A cable chain runs along the right side of a laser cutter, close to the floor. This part carries the chain's lower run and shields it.

Datum: the skin's outer face, the underside of the skin's bottom flange, and the machine's front.

- Chain: 85 mm wide, 42 high, its axis 63 mm outside the skin. Its end flange is 114 mm wide.
- The skin's flange is held from below by M6 screws, 50 mm inside the skin's face, at 130 and 400 mm and then every 800 mm up to 4400 mm.
- Scrap trays roll out underneath, 9 mm below the flange. Their handles rise 162 mm outside the skin.
- Four frame brackets can support it from below, at 500, 1700, 2900 and 4250 mm.
- Someone will step on it: 1 kN.
- One per machine, 200 a year.

The machine's skin can serve as the inner wall, so I need only a floor and an outer wall: one long angle of 2 mm steel, laser-cut and folded once.

The floor slides under the skin's flange and shares its seven screws, which saves a row of fasteners. Being 2 mm thick, it leaves 7 mm for the trays below. The tightest place is the screw at 2000 mm, which the middle tray passes under: its button head is 3.3 mm high and leaves 3.7 mm, so no taller head may go there. It reaches 125 mm out. That gives 123 mm inside for the 114 mm chain flange, and keeps the wall 37 mm away from the tray handles.

The outer wall rises 185 mm. It hides the chain's lower run, and works as a beam over the brackets. The worst place to step is the rear end, 540 mm beyond the last bracket. There the wall alone sees 1000 x 540 / 11,700 mm³ = 46 MPa. The trough is 4685 mm long, past the first and last screws. Its ends stay open in this piece and are closed by plates that are welded on.

CAD program (build123d, mm):

```python
"""Chain trough. Its floor shares the screws of the right skirt; the top of the floor lies on z = 0."""

from build123d import *

CLEAR = {3: 3.4, 4: 4.5, 5: 5.5, 6: 6.6, 8: 9, 10: 11, 20: 22}
UP = (0, 0, 1)
RIGHT = (1, 0, 0)
REAR = (0, 1, 0)
SKIN = 2
HALF = 1090
SKIRT_Z = 85
HANGER_Y = range(400, 4401, 800)
RETURN_HANGER_Y = 130
HANGER_REACH = 60
HANGER_HOLE = 48
TROUGH_X, TROUGH_Y, TROUGH_TOP = 1215, (105, 4790), 270


def aim(point, way):
    """A place whose z axis points along way."""
    return Plane(point, x_dir=REAR if way[0] else RIGHT, z_dir=way).location


def at_y(y):
    """Sketches on it are (x, z), and a positive extrusion runs to the front."""
    return Plane.XZ.offset(-y)


def drilled(d, depth, spots, face=UP):
    """Holes from the spots, on a face that looks that way."""
    with Locations(*[aim(spot, face) for spot in spots]):
        Cylinder(d / 2, depth, align=(Align.CENTER, Align.CENTER, Align.MAX), mode=Mode.SUBTRACT)


def outline(*points):
    """A flat outline; a third number rounds that corner."""
    flat = [p[:2] for p in points]
    turn = sum(a[0] * b[1] - a[1] * b[0] for a, b in zip(flat, flat[1:] + flat[:1]))
    with BuildSketch() as shape:
        Polygon(*(flat if turn > 0 else flat[::-1]), align=None)
        for point in points:
            if len(point) > 2:
                fillet(shape.vertices().sort_by_distance(point[:2])[0], point[2])
    return shape.sketch


def folded(points, t, radii=None):
    """The section of a folded strip: the points run along one face, and the metal lies to their left."""
    line = [Vector(p) for p in points]
    ways = [(b - a).normalized() for a, b in zip(line, line[1:])]
    lefts = [Vector(-way.Y, way.X) for way in ways]
    near, far = [points[0]], [tuple(line[0] + lefts[0] * t)[:2]]
    for k, inner in enumerate(radii or [t] * (len(points) - 2)):
        turns_left = ways[k].cross(ways[k + 1]).Z > 0
        corner = line[k + 1] + (lefts[k] + lefts[k + 1]) * (t / (1 + lefts[k].dot(lefts[k + 1])))
        near.append((*points[k + 1], inner + t * turns_left))
        far.append((corner.X, corner.Y, inner + t * (not turns_left)))
    return outline(*near, points[-1], tuple(line[-1] + lefts[-1] * t)[:2], *far[::-1])


HANGER_X = HALF - SKIN - HANGER_HOLE
SIDE_HANGER_Y = [RETURN_HANGER_Y, *HANGER_Y]

inner, outer, height = -SKIN - HANGER_REACH, TROUGH_X - HALF, TROUGH_TOP - SKIRT_Z
with BuildPart() as trough:
    with BuildSketch(at_y(TROUGH_Y[0])):
        add(folded([(inner, -SKIN), (outer, -SKIN), (outer, height)], SKIN))
    extrude(amount=TROUGH_Y[0] - TROUGH_Y[1])
    drilled(CLEAR[6], SKIN, [(HANGER_X - HALF, y, 0) for y in SIDE_HANGER_Y])

result = trough.part
```
